An adjusting screw in an air cylinder's cap must not be blown out if somebody unscrews it completely. Please design the piece that holds it in.

The screw sits in an 8 mm bore. Above that is a plain recess, 11 mm across and 2.5 mm deep from the cap's side face, in die-cast aluminium; there is no groove or thread in it. The screw has a 7.9 mm collar that stops against your piece at the recess floor. Its 5.2 mm head turns inside your piece and may rise to the cap's face, so a key must still reach it.

Air pushes outward with 50 N at 1.0 MPa, and 75 N at proof pressure. It has to go in with one straight push. Quantity: 100,000 a year.

With a plain recess and one straight push, the piece has to grip by itself. A ring with prongs does that: its prongs fold as it is pressed in, and an outward load makes them dig in.

It is stamped from 0.4 mm spring steel in a progressive die and blackened. The flat ring is 9 mm outside and rests on the recess floor. Its 5.8 mm hole clears the 5.2 mm head and overlaps the 7.9 mm collar by about 1 mm all round.

Four prongs, 2.6 mm wide, lean 20° toward the mouth. Their tips lie on an 11.3 mm circle, so each must give way by 0.15 mm in the 11 mm recess. That is beyond their spring: a prong stands out only 1.15 mm from the ring, and its tip can rise about 0.02 mm before the steel yields, where 0.15 mm inward takes about 0.5 mm. So the prongs take a set and score the wall, and the one push needs a press: with steel that yields at 1500 MPa, a prong folds at about 1500 × 2.6 × 0.4² / 4 / 1.15 = 136 N, and four at about 540 N. Pushing in folds them; pushing out spreads them into the wall. Radii of 0.3 mm ease the corners where the prongs leave the ring. The holding force against 75 N has to be tested, on rings pressed into cast caps, and the folded prongs checked for cracks.

CAD program (build123d, mm):

```python
"""Needle retainer. A push-in ring: its prongs lean toward the mouth and wedge in the recess, and the needle's collar stops against its underside, z = 0."""

import math
from build123d import *

RECESS_D = 11
RETAINER_ID, RETAINER_OD = 5.8, 9
PRONGS = 4
PRONG_W = 2.6
PRONG_ROOT_R = 0.3
RETAINER_T, PRONG_GRIP = 0.4, 0.3
PRONG_LEAN, PRONG_BEND_AT, PRONG_BEND_R = 20, 4.55, 1.6
PRONG_KNEE = PRONG_BEND_AT + (PRONG_BEND_R + RETAINER_T) * math.sin(math.radians(PRONG_LEAN))
PRONG_TIP_L = ((RECESS_D + PRONG_GRIP) / 2 - PRONG_KNEE) / math.cos(math.radians(PRONG_LEAN))

bend = Axis((PRONG_BEND_AT, 0, RETAINER_T + PRONG_BEND_R), (0, -1, 0))
with BuildPart() as prong:
    with BuildSketch(Plane.YZ.offset(PRONG_BEND_AT)):
        Rectangle(PRONG_W, RETAINER_T, align=(Align.CENTER, Align.MIN))
    revolve(axis=bend, revolution_arc=PRONG_LEAN)
    with BuildSketch(Plane(Pos(bend.position) * Rot(0, -PRONG_LEAN, 0) * Pos(0, 0, -RETAINER_T - PRONG_BEND_R))):
        with Locations((PRONG_TIP_L - RECESS_D / 2, 0)):
            Circle(RECESS_D / 2)
        Rectangle(RECESS_D, PRONG_W, align=(Align.MIN, Align.CENTER), mode=Mode.INTERSECT)
    extrude(amount=RETAINER_T)
with BuildPart() as retainer:
    with BuildSketch() as ring:
        Circle(RETAINER_OD / 2)
        with PolarLocations(0, PRONGS):
            Rectangle(PRONG_BEND_AT, PRONG_W, align=(Align.MIN, Align.CENTER))
        roots = [v for v in ring.vertices() if abs(math.hypot(v.X, v.Y) - RETAINER_OD / 2) < 0.001]
        fillet(roots, PRONG_ROOT_R)
        Circle(RETAINER_ID / 2, mode=Mode.SUBTRACT)
    extrude(amount=RETAINER_T)
    with PolarLocations(0, PRONGS):
        add(prong.part)

result = retainer.part
```
